When a centrifuge's lid closes, a steel tongue enters a slot in the plastic shelf at the front. This part frames that slot and takes the knocks of the tongue. Positions are from the slot's centre.

- Tongue: 26 mm wide and 2 mm thick. It swings about an axis 411 mm behind and 16 mm above the shelf, and leans 4° along its path.
- Shelf: flat, with a moulded slot 28 × 7.4 mm. Two M3 button-head screws, 22 mm either side and 1.2 mm in front, go down into captive steel nuts.
- A round wall of 204.5 mm radius rises 4.8 mm behind.
- The shelf's front wall is 11.7 mm in front, its top edge rounded at 4 mm. The flat is 84 mm wide there and 115 mm at the back.
- The lid's handle hangs 5.5 mm above the fitted plate and hides most of it when shut.
- Seen whenever the lid is open; wiped with ethanol. Yearly need: 2,000.

A misplaced tongue should meet metal before it meets the moulded shelf. The slot is therefore 27 × 6.4 mm, half a millimetre inside the shelf's slot all round. It leaves the tongue 0.5 mm at each end and about 2 mm front and back, enough for its slightly curved path.

The plate lies flat on the shelf and the screws clamp it to steel below, so 1 mm of mild steel is stiff enough. It is cut by laser, tumbled to take off the burrs and painted black.

The outline stays on the flat part of the shelf. It is 76 mm wide at the back and 60 mm at the front, where it stops as the shelf's rounding begins. The straight back edge passes the round wall with about 0.3 mm to spare at the middle. The front corners are rounded at 8 mm, the back ones at 0.8 mm.

The model, in build123d:

```python
"""Lock plate. The origin is level with the shelf's top, 209.3 mm behind the slot's centre; the front is toward -Y."""

from build123d import *

ON_FLOOR = (Align.CENTER, Align.CENTER, Align.MIN)
CLEAR = {2.5: 2.9, 3: 3.4, 4: 4.5, 5: 5.5}


def pair(x, y):
    return [(-x, y), (x, y)]


PLATE_T = 1
SLOT, SLOT_Y, LOCK_SCREWS = (27, 6.4), -209.3, pair(22, -210.5)


def holes(places, d, plane=Plane.XY, depth=400):
    """Holes from a plane, along its normal."""
    with Locations(plane), Locations(*places):
        Cylinder(d / 2, depth, align=ON_FLOOR, mode=Mode.SUBTRACT)


with BuildPart() as p:
    with BuildSketch() as s:
        Polygon((-38, -204.8), (-30, -217), (30, -217), (38, -204.8))
        fillet(s.vertices().group_by(Axis.Y)[0], 8)
        fillet(s.vertices().group_by(Axis.Y)[-1], 0.8)
        with Locations((0, SLOT_Y)):
            RectangleRounded(*SLOT, 0.5, mode=Mode.SUBTRACT)
    extrude(amount=PLATE_T)
    holes(LOCK_SCREWS, CLEAR[3])

result = p.part
```
